The upper wheel head of a wire EDM sits on a rod that rolls inside a level tube. The carrier hangs this tube under a slide. Origin: on the tube's axis; x along it, y back, z up, in millimetres.

- The slide plate's underside is at z 70. It covers x ±110 and y 25 to 275.
- The tube, 45 in diameter, has a flat at y 20 from x -110 to 212, with 7.5 of wall behind it. It must stay in line with the slide when refitted.
- Tube and linkage weigh about 13 kg, an estimate.
- A sheet shield over the wire needs support from x -378 to 288, on a face at y 36 between z 40 and 60.
- A hose elbow is held at x -62, z 44, behind the carrier. Cables run along its back.
- Water-based fluid splashes it.
- Quantity: 50 a year.

The tube hangs in front of the plate's edge, so the carrier is an upright block behind it with a pad that reaches forward to the tube's flat. I mill it from S235 and zinc plate it against the fluid.

The block is 216 mm long and 26 mm thick. Two M8 x 90 screws pass up through it, with their heads sunk 10 mm into its foot. The tube's weight tries to tip the block about its rear top edge, which loads each screw with 13 x 9.81 x 62 / 13 / 2 = 304 N.  Dowels at x ±90 restore the block's line, but not the tube's line on the block: its M6 screws have 0.3 mm of play all round, so on them alone it could tilt by 0.6 mm over their 170 mm. Two 5 x 16 mm dowels, pressed 10 mm into the pad at x ±60, z 0, therefore stand 6 mm into the tube's wall. I ask the tube's designer for two holes to match, reamed through the wall to 5.02 mm. Their play leaves a tilt of 0.02 x 170 / 120 = 0.03 mm over the same length.

Three M6 screws, 85 mm apart, go through block and pad into the tube's wall. They are 50 mm long and pass 42 mm of block and pad, so without washers their tips would stand 0.5 mm out of the 7.5 mm wall. That would leave 0.5 mm to the rod, which is 23 mm thick in a bore of 25 mm, and the screws' length may vary by as much. Each therefore has a 1.6 mm washer under its head, which keeps its tip 1.1 mm inside the wall.

A bar of 22 x 26 mm extends from the block to both ends of the shield, with 8 mm radii where it joins. Threads in bar and block hold shield, hose elbow and cable ties.

The model, in build123d:

```python
"""Carrier."""

from functools import cache
from itertools import count
from build123d import *

THIN = 1.21
LIGHT_WALL = 12
SNUG = 0.02
BED_PAD = 380
BED_RIB_FOOT = 120
BED_RIBS_X, BED_RIBS_Y = (-835, -400, -40, 320, 700), (-425, 0, 425)
RECESS_X = -612
POWER_SOCKET, MOTOR_SOCKET, SIGNAL_SOCKET = (-96, 56, 52), (-16, 50, 46), (80, 28, 28)  # place, shell, screw square
SPARK_SOCKET = (43, 20, 46)
SADDLE_X = 285
Y_RAIL_PAD = 150
SADDLE_RIB_FOOT = 10
Y_GAUGE = 440
TABLE_Y = 40
TABLE_FOOT = 62
DECK_W = 740
DECK_TOP = 153
DOOR_SPLIT = -28
COLUMN_X = -480
COLUMN_Y = 300
COLUMN_W = 232
COLUMN_D = 172
WINDOW_HEIGHTS = (220, 660, 1125)
CARRIAGE_T = 22
ARM_X = 339
ARM_Z = 1405
ARM_W = 244
UV_X = -4
U_PLATE = (220, 280, 29)
V_PLATE = (220, 250, 20)
V_PLATE_Y = 150
V_HOUSING_L = 644
V_HOUSING_H = 105
UV_LEDGE = 25
UV_NUT_AT = -252
UV_CEILING = V_HOUSING_H - LIGHT_WALL
UPPER_Z = 1175
LOWER_Z = 835
HUB_W = 16
TUBE_FLAT = 20
CARRIER_Y = (36, 62)
CARRIER_L = 216
CARRIER_BAR = (-378, 288)
CARRIER_BAR_Z, CARRIER_ROOT, TUBE_PAD = (38, 60), 8, 30
SUPPLY_HOSE = 12
NOZZLE_HOSE = 6
HOSE_ELBOW_T = 20
HOSE_SPACER = 14
SUPPLY_ELBOW_AT = (-62, 44)
REDUCER_X = 198
TENSION_X = -678
TENSION_Z = 575
TENSION_PLATE_T = 15.88
WEIGHT = (38, 80, 80)
X_LOOP_Y = 200
COLUMN_RUNS = (40, 140)
BED_TRUNK = RECESS_X + MOTOR_SOCKET[0]
DOOR_CABLE_Y = 250
OIL_TUBE = 4
MANIFOLD_Z = 380


class RailSize:
    """A profile rail with its square block."""

    def __init__(self, width, height, pitch, screw, hole, top, block, pattern, buffer):
        self.width, self.height, self.pitch, self.top = width, height, pitch, top
        self.screw = screw  # thread, length
        self.hole = hole  # diameter, counterbore, its depth
        self.block = block  # length, width, gap under it
        self.pattern = pattern  # along, across, thread, depth
        self.buffer = buffer  # diameter, height, stud

    def port(self):
        return self.block[0] / 2, 0, (self.height + self.top - 1) / 2


RAIL_15 = RailSize(15, 15, 60, (4, 16), (4.5, 7.5, 5.3), 28, (61, 34, 4.3), (26, 26, 4, 7), (12, 14, 5))
RAIL_20 = RailSize(20, 17.5, 60, (5, 20), (6, 9.5, 8.5), 30, (77, 44, 4.6), (36, 32, 5, 8), (12, 14, 5))
RAIL_30 = RailSize(28, 26, 80, (8, 30), (9, 14, 12), 45, (97, 60, 6), (40, 40, 8, 12), (20, 20, 8))
PITCH = {3: 0.5, 4: 0.7, 5: 0.8, 6: 1, 8: 1.25, 10: 1.5, 12: 1.75, 16: 2, 20: 2.5}
CLEARANCE = {3: 3.4, 4: 4.5, 5: 5.5, 6: 6.6, 8: 9, 10: 11, 12: 13.5, 16: 17.5}
COUNTERBORE = {3: 6.5, 4: 8, 5: 10, 6: 11, 8: 15, 10: 18, 12: 20}
CAP_HEAD = {3: (5.5, 2.5), 4: (7, 3), 5: (8.5, 4), 6: (10, 5), 8: (13, 6), 10: (16, 8), 12: (18, 10), 16: (24, 14)}  # diameter, key
BUTTON_HEAD = {3: (5.7, 2), 4: (7.6, 2.5), 5: (9.5, 3)}
HEX_HEAD = {8: (13, 5.3), 10: (16, 6.4), 12: (18, 7.5)}  # across flats, height
CAP, BUTTON, HEX, GRUB, STUD, DOWEL = "ISO4762", "ISO7380", "ISO4017", "ISO4026", "ROD", "ISO2338"
CUT = Mode.SUBTRACT
RIGHT, LEFT, BACK, FRONT, UP, DOWN = (1, 0, 0), (-1, 0, 0), (0, 1, 0), (0, -1, 0), (0, 0, 1), (0, 0, -1)
ACROSS = {"x": (Plane.YZ, RIGHT), "y": (Plane.XZ, BACK), "z": (Plane.XY, UP)}


def wide(size, middle=0):
    return middle - size / 2, middle + size / 2


def grid(xs, ys, zs):
    """All points with these coordinates; a single number stands for itself."""
    xs, ys, zs = (v if isinstance(v, (tuple, list)) else (v,) for v in (xs, ys, zs))
    return [(x, y, z) for x in xs for y in ys for z in zs]


def heading(frame, way):
    return [round(v, 6) for v in (frame * Pos(way)).position - frame.position]


def facing(frame, point, out):
    """A frame on a face, with +z out of it."""
    return frame * Location(Plane(point, z_dir=out))


def lying(frame, point, out, along):
    """A frame on a face, with +z out of it and +x along it."""
    return frame * Location(Plane(point, x_dir=along, z_dir=out))


def outline(points):
    """A closed sketch; a third number rounds that corner."""
    with BuildSketch() as sketch:
        Polygon(*[p[:2] for p in points], align=None)
        for radius in sorted({p[2] for p in points if len(p) > 2}):
            fillet([sketch.vertices().sort_by_distance((*p[:2], 0))[0] for p in points if p[2:] == (radius,)], radius)
    return sketch.sketch


def push(axis, sketch, span, mode=Mode.ADD):
    """Extrudes a sketch over a span of an axis. Its coordinates are y, z across x; x, z across y; x, y across z."""
    plane, way = ACROSS[axis]
    extrude(Pos(Vector(way) * min(span)) * (plane * sketch), abs(span[1] - span[0]), dir=way, mode=mode)


def prism(axis, points, span, mode=Mode.ADD):
    push(axis, outline(points), span, mode)


def pads(axis, spans_u, spans_v, span, radius=0, mode=Mode.ADD):
    """A rectangle for each pair of spans, with rounded corners."""
    with BuildSketch() as sketch:
        for u in spans_u:
            for v in spans_v:
                with Locations((sum(u) / 2, sum(v) / 2)):
                    size = abs(u[1] - u[0]), abs(v[1] - v[0])
                    RectangleRounded(*size, radius) if radius else Rectangle(*size)
    push(axis, sketch.sketch, span, mode)


def slab(xs, ys, zs, radius=0, mode=Mode.ADD):
    pads("z", [xs], [ys], zs, radius, mode)


def hexagon(axis, flats, span, mode=Mode.ADD):
    with BuildSketch() as sketch:
        RegularPolygon(flats / 2, 6, major_radius=False)
    push(axis, sketch.sketch, span, mode)


def turned(axis, profile, mode=Mode.ADD):
    """Revolves a profile of (radius, place along the axis) points."""
    plane, about = {"x": (Plane.YX, Axis.X), "y": (Plane.XY, Axis.Y), "z": (Plane.XZ, Axis.Z)}[axis]
    revolve(plane * outline(profile), about, mode=mode)


def stepped(axis, start, steps, lead_in=0.5):
    """A shaft of (diameter, end) steps, with both ends chamfered."""
    profile = []
    for diameter, end in steps:
        profile += [(diameter / 2, start), (diameter / 2, end)]
        start = end
    (r0, first), *middle, (r1, last) = profile
    turned(axis, [(0, first), (r0 - lead_in, first), (r0, first + lead_in), *middle, (r1, last - lead_in), (r1 - lead_in, last), (0, last)])


@cache
def screw(standard, d, length):
    with BuildPart() as part:
        turned("z", [(0, -length), (d / 2 - 0.4, -length), (d / 2, 0.4 - length), (d / 2, 0), (0, 0)])
        if standard == CAP:
            head, key = CAP_HEAD[d]
            turned("z", [(0, 0), (head / 2, 0), (head / 2, 0.9 * d), (0.45 * head, d), (0, d)])
            hexagon("z", key, (0.45 * d, d), CUT)
        elif standard == BUTTON:
            head, key = BUTTON_HEAD[d]
            turned("z", [(0, 0), (head / 2, 0), (head / 2, 0.15 * d), (0.27 * head, 0.55 * d, 0.4 * d), (0, 0.55 * d)])
            hexagon("z", key, (0.2 * d, d), CUT)
        elif standard == HEX:
            hexagon("z", HEX_HEAD[d][0], (0, HEX_HEAD[d][1]))
        elif standard == GRUB:
            hexagon("z", d / 2, (-0.45 * d, 0), CUT)
    return part.part


@cache
def plain_pin(d, length, lead_in):
    with BuildPart() as part:
        stepped("z", 0, [(d, length)], lead_in)
    return part.part


def copies(name, count, first=1):
    return [f"{name}-{k}" for k in range(first, first + count)]


def put(names, way=UP, travel=100):
    """A step of the assembly."""
    return {"put": [names] if isinstance(names, str) else names, "from": list(way), "travel": travel}


class Screws:
    """Like screws or dowels at the same points of each frame. They come from `out`, pass `grip` before their thread, and lie `sink` deep.
    Those in a pocket leave it by the move `then`."""
    def __init__(self, name, standard, d, length, grip, frames, points, out, sink=0, then=(), pitch=0):
        self.name, self.standard, self.d, self.length, self.grip = name, standard, d, length, grip
        self.frames, self.points, self.out, self.sink, self.then = frames, points, out, sink, then
        self.pitch = pitch or PITCH[d]

    def seats(self, piece=Location()):
        """Where the heads bear, seen from a piece's frame."""
        return [piece.inverse() * facing(frame, point, self.out) for frame in self.frames for point in self.points]

    def placed(self):
        if self.standard == DOWEL:
            return [seat * Pos(0, 0, -self.length) * plain_pin(self.d, self.length, self.d / 10) for seat in self.seats()]
        return [seat * screw(self.standard, self.d, self.length) for seat in self.seats()]

    def names(self, frame=None):
        each = len(self.points)
        return copies(self.name, each * len(self.frames)) if frame is None else copies(self.name, each, frame * each + 1)

    def step(self, frame=None, beyond=1):
        at, travel = self.frames[frame or 0], self.length + self.sink + beyond
        if self.then:
            return {"put": self.names(frame), "path": [heading(at, Vector(self.out) * travel), heading(at, self.then)]}
        return put(self.names(frame), heading(at, self.out), travel)

    def steps(self):
        return [self.step(frame) for frame in range(len(self.frames))]


def cut_holes(holes):
    """Cuts holes of (mouth, diameter, depth) as one feature."""
    add([mouth * Solid.make_cylinder(d / 2, depth, -Plane.XY) for mouth, d, depth in holes if depth], mode=CUT)


def drill(piece, *groups):
    """Clearance holes and counterbores in the piece that stands at this frame."""
    seats = [(group, seat) for group in groups for seat in group.seats(piece)]
    cut_holes([*((seat, group.d + SNUG if group.standard == DOWEL else CLEARANCE[group.d], group.grip) for group, seat in seats),
               *((seat * Pos(0, 0, group.sink), COUNTERBORE[group.d], group.sink) for group, seat in seats if group.sink)])


def tap(piece, *groups):
    """Threads and dowels' seats, with room for the lead of tap or reamer."""
    cut_holes((seat * Pos(0, 0, -group.grip), group.d - SNUG * (group.standard == DOWEL), group.length - group.grip + 3.5 * group.pitch)
              for group in groups for seat in group.seats(piece))


def fittings(name, d, depth, frames, out=UP, pitch=0):
    """Threaded fittings, one at each frame's origin."""
    return Screws(name, STUD, d, depth, 0, frames, [(0, 0, 0)], out, pitch=pitch)


class Hold:
    """A clip or tie mount on a piece, for a bundle of diameter d that runs along the frame's x."""

    def __init__(self, piece, frame, d):
        self.piece, self.frame, self.d = piece, frame, d


BED = Location()
SADDLE = Pos(SADDLE_X, 0, BED_PAD + RAIL_30.top)
TABLE = SADDLE * Pos(0, TABLE_Y, Y_RAIL_PAD + RAIL_30.top)
COLUMN = Pos(COLUMN_X, COLUMN_Y, BED_PAD)
ARM_Y = COLUMN_Y - RAIL_20.top - CARRIAGE_T - ARM_W / 2
ARM = Pos(ARM_X, ARM_Y, ARM_Z)
UV_FACE = UV_LEDGE - RAIL_15.top
U_SLIDE = Pos(UV_X, ARM_Y, ARM_Z + UV_FACE)
V_HOUSING = U_SLIDE * Pos(0, -V_HOUSING_L / 2, -U_PLATE[2] - V_HOUSING_H) * Rot(0, 0, -90)
V_SLIDE = Pos(UV_X, V_PLATE_Y, V_HOUSING.position.Z + UV_FACE)
CARRIER, LOWER_ARM = Pos(UV_X, 0, UPPER_Z), Pos(UV_X, 0, LOWER_Z)
CARRIER_TOP = V_SLIDE.position.Z - V_PLATE[2] - UPPER_Z
HOSE_ELBOWS = [CARRIER * Pos(SUPPLY_ELBOW_AT[0], CARRIER_Y[1] + HOSE_SPACER, SUPPLY_ELBOW_AT[1]), Pos(REDUCER_X, TUBE_FLAT + HOSE_SPACER, UPPER_Z)]
TENSION = Pos(TENSION_X, 0, TENSION_Z)
TENSION_FACE = HUB_W / 2 + WEIGHT[1] + RAIL_15.top
COLUMN_TIES = {"foot": (COLUMN_RUNS[0], WINDOW_HEIGHTS[0]), "middle": (COLUMN_RUNS[0], WINDOW_HEIGHTS[1]), "top": (COLUMN_RUNS[0], 1185),
               "fixed": (COLUMN_RUNS[1], 1185)}
TIE_MOUNTS = {
    **{name: Hold("Bed", lying(BED, (x, y, BED_RIB_FOOT), DOWN, along), d) for name, x, y, along, d in (
        ("power tie", RECESS_X + POWER_SOCKET[0], BED_RIBS_Y[0], BACK, 14), ("motor tie", BED_TRUNK, BED_RIBS_Y[0], BACK, 17),
        ("spark tie", RECESS_X + SPARK_SOCKET[0], BED_RIBS_Y[0], BACK, 10), ("signal tie", RECESS_X + SIGNAL_SOCKET[0], BED_RIBS_Y[0], BACK, 8),
        ("trunk", BED_TRUNK, 0, BACK, 26), *((f"{side} riser", BED_RIBS_X[0], y, LEFT, 12) for side, y in zip(("near", "far"), wide(310))),
        *((f"bed {k}", x, X_LOOP_Y, RIGHT, d) for k, (x, d) in enumerate(zip(BED_RIBS_X[1:], (17, 17, 12, 8)), 1)))},
    **{f"table {k}": Hold("Table", lying(TABLE, (x, DOOR_CABLE_Y, TABLE_FOOT), DOWN, RIGHT), 5)
       for k, x in enumerate((-Y_GAUGE / 2, 0, Y_GAUGE / 2), 1)},
    **{f"oil {name}": Hold("Saddle", lying(SADDLE, (x, y, SADDLE_RIB_FOOT), DOWN, RIGHT), d)
       for name, x, y, d in (("near", -Y_GAUGE / 2, -X_LOOP_Y, 12), (2, 100, -140, OIL_TUBE), (4, 100, 140, OIL_TUBE))},
    **{f"oil {n}": Hold("Table", lying(TABLE, (x, y, TABLE_FOOT), DOWN, along), OIL_TUBE)
       for n, x, y, along in ((6, 0, -125, RIGHT), (7, 0, 125, RIGHT), (8, -180, -125, BACK))},
    **{f"{run} {name}": Hold("Column", lying(COLUMN, (side * (COLUMN_W / 2 - LIGHT_WALL), y, z), (-side, 0, 0), UP), d)
       for run, side, d in (("z", 1, 18), ("hose", -1, SUPPLY_HOSE)) for name, (y, z) in COLUMN_TIES.items() if z > MANIFOLD_Z or side > 0},
    "limit tie": Hold("Column", lying(COLUMN, (-28, COLUMN_D - LIGHT_WALL, 1250), FRONT, UP), 5),
    "valve tie": Hold("Column", lying(COLUMN, (COLUMN_W / 2, 90, 470), RIGHT, FRONT), NOZZLE_HOSE),
    "lift tie": Hold("Column", lying(COLUMN, (0, COLUMN_D - LIGHT_WALL, 1400), FRONT, UP), 11),
    **{f"arm {k}": Hold("Upper arm", lying(ARM, (x, ARM_W / 2 - LIGHT_WALL, 117), FRONT, RIGHT), 5) for k, x in enumerate((-380, -120), 1)},
    "v tie": Hold("V housing", lying(V_HOUSING, (UV_NUT_AT, 105, UV_CEILING), DOWN, RIGHT), 4),
    **{f"carrier {k}": Hold("Carrier", lying(CARRIER, (x, CARRIER_Y[1], z), BACK, RIGHT), 4) for k, (x, z) in enumerate(((-10, 57), (200, 49)), 1)},
    **{f"lower {k}": Hold("Lower arm", lying(LOWER_ARM, point, out, along), 10) for k, (point, out, along) in enumerate((
        ((COLUMN_X - UV_X + 110, 200, 0), RIGHT, FRONT), ((-250, 100, 0), BACK, RIGHT), ((42, CARRIER_Y[1], 0), BACK, RIGHT)), 1)},
    **{f"deck {k}": Hold("Table", lying(TABLE, (DECK_W / 2 - 9, y, DECK_TOP), UP, FRONT), 5) for k, y in enumerate((DOOR_SPLIT, -280, -480), 1)},
    **{f"tension {k}": Hold("Tension plate", lying(TENSION, (26, TENSION_FACE + TENSION_PLATE_T, z), BACK, UP), 5)
       for k, z in enumerate((-100, 190), 1)},
}
CARRIER_SCREWS = Screws("Carrier screw", CAP, 8, 90, 75, [CARRIER], grid(wide(76), sum(CARRIER_Y) / 2, CARRIER_TOP - 75), DOWN, 10)
CARRIER_DOWELS = Screws("Carrier dowel", DOWEL, 8, 32, V_PLATE[2], [CARRIER], grid(wide(180), sum(CARRIER_Y) / 2, CARRIER_TOP + V_PLATE[2]), UP)
# A washer of 1.6 under each head keeps the screws' tips off the rod
TUBE_SCREWS = Screws("Rod tube screw", CAP, 6, 50, CARRIER_Y[1] - TUBE_FLAT, [CARRIER, LOWER_ARM], grid((-85, 0, 85), CARRIER_Y[1], 0), BACK)
TUBE_DOWELS = Screws("Rod tube dowel", DOWEL, 5, 16, 6, [CARRIER], grid(wide(120), TUBE_FLAT - 6, 0), FRONT)  # they stand 6 into the tube's wall
SHIELD_SCREWS = Screws("Wire shield screw", BUTTON, 4, 10, THIN, [CARRIER], grid((-360, -110, 270), CARRIER_Y[0] - THIN, 47), FRONT)
HOSE_ELBOW_SCREWS = Screws("Hose elbow screw", CAP, 4, 40, HOSE_ELBOW_T + HOSE_SPACER, HOSE_ELBOWS, [(0, HOSE_ELBOW_T, 0)], BACK)
TIE_STUDS = fittings("Tie mount", 5, 10, [hold.frame for hold in TIE_MOUNTS.values()])

(rear, front), (low, high), half, root = CARRIER_BAR, CARRIER_BAR_Z, CARRIER_L / 2, CARRIER_ROOT
with BuildPart() as part:
    prism("y", [(-half, -TUBE_PAD / 2), (half, -TUBE_PAD / 2), (half, low, root), (front, low), (front, high), (half, high, root),
                (half, CARRIER_TOP), (-half, CARRIER_TOP), (-half, high, root), (rear, high), (rear, low), (-half, low, root)], CARRIER_Y)
    slab(wide(CARRIER_L), (TUBE_FLAT, CARRIER_Y[0]), wide(TUBE_PAD))
    drill(CARRIER, CARRIER_SCREWS, TUBE_SCREWS)
    tap(CARRIER, SHIELD_SCREWS, HOSE_ELBOW_SCREWS, TIE_STUDS, CARRIER_DOWELS, TUBE_DOWELS)

result = part.part
```
